The hollow lower arm of a painting robot is kept under slight air pressure, up to 5 kPa, so that powder stays out. One opening in its side, 150 x 76 mm with fully round ends, needs a removable lid, 600 a year. Round the opening runs a flat machined aluminium rim 20 mm wide, which can be tapped 9 mm deep wherever the lid needs it, and a 1.5 mm rubber gasket that should be squeezed to 1.2 mm lies between. The lid is wiped down often and carries no other load.

Air pressure is no real load here: 5 kPa on about 10,200 mm2 is 51 N. The gasket decides, because the lid must press on it evenly between the screws.

I use a flat plate of 4 mm mild steel that covers the whole rim, 190 x 116 mm with round ends. Ten M6 screws stand in the middle of the rim, 10 mm from both edges. Their spacing is 37 to 48 mm, close enough for a 4 mm plate to stay nearly flat. Their holes are 6.6 mm, so tapped holes that are slightly off still meet them.

The plate has no bends or pressed ribs. It is cut by laser in one pass, tumbled to take off the burrs and painted, which suits wiping and needs no tool of its own.

The model, in CadQuery:

```python
"""Inner cover."""

import math
import cadquery as cq

CLEARANCE = {3: 3.4, 4: 4.5, 5: 5.5, 6: 6.6, 8: 9, 10: 11, 12: 13.5, 16: 17.5}  # ISO 273 medium
COVER_SHEET = 4
INNER_LID_SIZE = (190, 116, 58)
LID_RIM = 20


def polar(radius, angle):
    return radius * math.cos(math.radians(angle)), radius * math.sin(math.radians(angle))


def round_the_rim(size, on_end, on_side):
    """Screws in the middle of the rim of a cover with round ends."""
    radius, centre = size[2] - LID_RIM / 2, size[0] / 2 - size[2]
    end = [(centre + x, y) for x, y in (polar(radius, 180 * k / (on_end - 1) - 90) for k in range(on_end))]
    side = [(centre * (2 * (k + 1) / (on_side + 1) - 1), radius) for k in range(on_side)]
    return [(way * x, way * y) for way in (1, -1) for x, y in end + side]


INNER_LID_SCREWS = round_the_rim(INNER_LID_SIZE, 4, 1)

result = (
    cq.Workplane("XY")
    .slot2D(INNER_LID_SIZE[0], INNER_LID_SIZE[1])
    .extrude(COVER_SHEET)
    .pushPoints(INNER_LID_SCREWS)
    .circle(CLEARANCE[6] / 2)
    .cutThruAll()
)
```
